Each end of a crusher's swing jaw has a bearing that must be sealed against rock dust without rubbing. This ring turns with the shaft at 331 rpm, next to a cover fixed to the jaw. Zero is the outboard face of the bearing's inner ring, whose shoulder is 212 mm in diameter. The shaft's journal is 180 mm and ends at 64 mm. The cover has a 209 mm bore, and its outer face lies at 51.5 mm. That face has two grooves 8 mm deep, of 227 to 245 and 263 to 281 mm diameter. At 68 mm a second ring, 230 mm across and centred 12 mm off this axis, presses the part against the bearing. Spent grease leaves through the seal. The machines need 80 a year.

The ring is both a spacer and half of a seal. Grey iron, sand-cast and turned, carries the clamping force easily and costs little for a 290 mm ring.

It is 68 mm long, so it fills the space from bearing to second ring and runs 4 mm past the journal's end. Its 206 mm body bears on the inner ring's shoulder alone and runs 1.5 mm clear in the cover's bore.

Two lips, 6 mm wide and 8 mm high, stand in the cover's grooves with 1.5 mm on every side. Dust has to turn several corners through grease, and no part wears. The lips are cut from the solid by trepanning the spaces between them.

The flange behind them is 15 mm thick. It reaches 6 mm beyond the outer lip and covers the mouth of the outer groove. It also gives the offset second ring a full face to press on.

The part in CadQuery (millimetres):

```python
"""Jaw labyrinth ring."""

import cadquery as cq

GASKET = 0.5
JOURNAL_D = 180
JAW_BEARING_X = 350
JAW_BEARING_W = 112
FRAME_RING_X = 530
JAW_RING_D = 206
SEAL_GAP = 1.5
LIP_RS, LIP, LIP_HEIGHT = (115, 133), 6, 8  # the jaw ring's lips, which run in grooves of the barrel cover
JAW_HALF = 493
BARREL_COVER = 20


def jaw_ring():
    """z = 0 bears on the jaw bearing's inner ring; the grooves leave the lips standing under the flange."""
    start, bore, body = JAW_BEARING_X + JAW_BEARING_W, JOURNAL_D / 2, JAW_RING_D / 2
    face, top, rim = JAW_HALF + GASKET + BARREL_COVER + SEAL_GAP - start, FRAME_RING_X - start, LIP_RS[-1] + 2 * LIP
    flanks = [body, *[r + side for r in LIP_RS for side in (0, LIP)], rim + 1]
    outside = [(body, 0), (body, face - LIP_HEIGHT), (rim, face - LIP_HEIGHT), (rim, top - 3), (rim - 3, top)]
    inside = [(bore + 1, 0), (bore, 1), (bore, top)]

    ring = cq.Workplane("XZ").polyline(outside + inside[::-1]).close().revolve(360, (0, 0, 0), (0, 1, 0))
    for inner, outer in zip(flanks[::2], flanks[1::2]):
        groove = (
            cq.Workplane("XY", origin=(0, 0, face - LIP_HEIGHT - 1))
            .circle(outer)
            .circle(inner)
            .extrude(LIP_HEIGHT + 1)
        )
        ring = ring.cut(groove)
    return ring


result = jaw_ring()
```
